Please design the housing for a motor's speed controller. It also stands between the motor and the arm, so 216 N of thrust and up to 11.3 N m of torque pass through it. Heights are from the arm's axis; x is outward from the motor's axis.

- It rests at 25.5 mm on a cover sheet, sealed by a bead of silicone, above a flange with four M4 screws from below at x = ±25, y = ±27. Two M3 screws at x = -72, y = ±26.5 hold the sheet.
- The motor's foot sits at 44 mm, on four M4 screws on a 50 mm circle, 45 degrees off x. Its 28 mm central bore must be centred; a bearing starts in it at 47 mm.
- A rotor 104 mm across turns above 52 mm.
- The board spans x = -84 to 10 and is 42 mm wide. It is held by M3 screws at x = -52, y = ±19, and runs at 40 A. Its heat leaves by a spreader on top, from x = -83 to -51, whose face is at 42 mm.
- Three 3 mm leads rise at x = -43 through a grommet for a 10 mm hole.

Outdoor use; 3,600 a year.

The case has to carry thrust, shed heat and keep out mist. One A380 die casting does all three, and 3,600 a year pays for its die.

It is a box open at the bottom, 132 x 62 mm and 18.5 mm high, with 2 mm walls. The motor bolts to its roof. Four bosses, tapped M4 from below, stand close to the motor's screws, so thrust crosses only a short stretch of thin roof.

A ring 27.8 mm across rises 2.8 mm from the roof and centres the motor's bore. It ends at 46.8 mm, 0.2 mm short of the bearing.

The board's heat goes into the roof at the inboard end. Seven fins, 8 mm high, stand there between x = -88 and -56. They reach the rotor's height, so they stop 4 mm short of its edge.

Walls and fins have draft for the die. Screw holes are drilled and tapped after casting, and the case is painted.

The part in build123d (millimetres):

```python
"""Controller case."""

import math
from build123d import *

CLEAR = {3: 3.4, 4: 4.5, 5: 5.5}  # clearance holes
PITCH = {3: 0.5, 4: 0.7, 5: 0.8, 8: 1.25}
CLAMP_TOP = 24
FLOOR_T, FLOOR_SCREWS = 1.5, ((-72, -26.5), (-72, 26.5))  # a cover only
CASE_X, CASE_W, CASE_CUT, CASE_TOP, CASE_WALL, CASE_THREAD = (-92, 40), 62, 9, 44, 2, 10
CASE_Z = CLAMP_TOP + FLOOR_T
CASE_SCREWS = tuple((x, y) for x in (-25, 25) for y in (-27, 27))  # under the motor's foot
FIN_X, FIN_H, FIN_T, FIN_PITCH, FINS = (-88, -56), 8, 2.2, 6.5, 7
PHASE_X = -43
PHASE_HOLE = 10
PILOT_H = 2.8
ESC_SCREWS = ((-52, -19), (-52, 19))
BEARING_OUT = 28
HUB_SCREW_R = 25
UP = (Align.CENTER, Align.CENTER, Align.MIN)


def sin(angle):
    return math.sin(math.radians(angle))


def cos(angle):
    return math.cos(math.radians(angle))


def tan(angle):
    return math.tan(math.radians(angle))


def facing(at, way, x_dir=None):
    """A place at a point, with its z along way."""
    return Location(Plane(origin=at, x_dir=x_dir, z_dir=way))


def turned(points, axis=Axis.Z):
    """A solid of revolution: (radius, z) about Z, or (x, radius) about X."""
    with BuildPart() as body:
        with BuildSketch(Plane.XZ):
            Polygon(*points, align=None)
        revolve(axis=axis)
    return body.part


def drilled(d, depth, tap=0, tap_depth=0):
    """What a 118 degree drill, and a tap after it, take away below z = 0; depth is to the drill's point."""
    full = depth - d / 2 / tan(59)
    mouth = [(tap / 2, 0), (tap / 2, -tap_depth), (d / 2, -tap_depth)] if tap else [(d / 2, 0)]
    return turned([(0, 0), *mouth, (d / 2, -full), (0, -depth)])


def tapped(m, length):
    """A blind tapped hole with room for the chips."""
    return drilled(m - PITCH[m], length + 3, m, length)


def case_plan(inset):
    with BuildSketch() as plan:
        with Locations((CASE_X[0], 0)):
            Rectangle(CASE_X[1] - CASE_X[0], CASE_W, align=(Align.MIN, Align.CENTER))
        chamfer(plan.vertices().group_by(Axis.X)[0], CASE_CUT)
        if inset:
            offset(amount=-inset, kind=Kind.INTERSECTION)
        fillet(plan.vertices(), 4.5 - inset)
    return plan.sketch


HUB_SCREWS = tuple((HUB_SCREW_R * cos(a), HUB_SCREW_R * sin(a)) for a in (45, 135, 225, 315))


def case_casting():
    """The controller case as it leaves the die."""
    height = CASE_TOP - CASE_Z
    with BuildPart() as room:
        extrude(Plane.XY.offset(CASE_Z) * case_plan(CASE_WALL), amount=height - CASE_WALL, taper=2.5)
        fillet(room.faces().sort_by(Axis.Z)[-1].edges(), 1)
        for m, screws in ((4, CASE_SCREWS), (3, FLOOR_SCREWS)):
            with Locations(*((x, y, CASE_Z) for x, y in screws)):
                Cone(m + 0.4, m + 1, height, align=UP, mode=Mode.SUBTRACT)
    with BuildPart() as case:
        extrude(Plane.XY.offset(CASE_Z) * case_plan(0), amount=height, taper=1.5)
        fillet(case.faces().sort_by(Axis.Z)[-1].edges(), 1.5)
        with BuildSketch(Plane.XY.offset(CASE_TOP)):
            with Locations((sum(FIN_X) / 2, 0)):
                with GridLocations(0, FIN_PITCH, 1, FINS):
                    SlotOverall(FIN_X[1] - FIN_X[0], FIN_T)
        extrude(amount=FIN_H, taper=2.5)
        fillet([e for w in case.faces().filter_by(Plane.XY).sort_by(SortBy.AREA)[-2].inner_wires() for e in w.edges()], 0.8)
        add(turned([(11.3, CASE_TOP), (BEARING_OUT / 2 - 0.1, CASE_TOP), (BEARING_OUT / 2 - 0.25, CASE_TOP + PILOT_H), (11.5, CASE_TOP + PILOT_H)]))  # pilots the hub, and stops just short of its lower bearing
        add(room.part, mode=Mode.SUBTRACT)
        with BuildSketch(Plane.XY.offset(CASE_TOP)):
            with Locations((PHASE_X, 0)):
                Circle(PHASE_HOLE / 2)
        extrude(amount=-CASE_WALL, taper=-3, mode=Mode.SUBTRACT)
    return case.part


with BuildPart() as case:
    add(case_casting())
    for m, screws in ((4, HUB_SCREWS), (3, ESC_SCREWS)):
        with Locations(*((x, y, CASE_TOP) for x, y in screws)):
            Hole(CLEAR[m] / 2, CASE_WALL + 1)
    for m, screws in ((4, CASE_SCREWS), (3, FLOOR_SCREWS)):
        with Locations(*(facing((x, y, CASE_Z), (0, 0, -1)) for x, y in screws)):
            add(tapped(m, CASE_THREAD), mode=Mode.SUBTRACT)

result = case.part
```
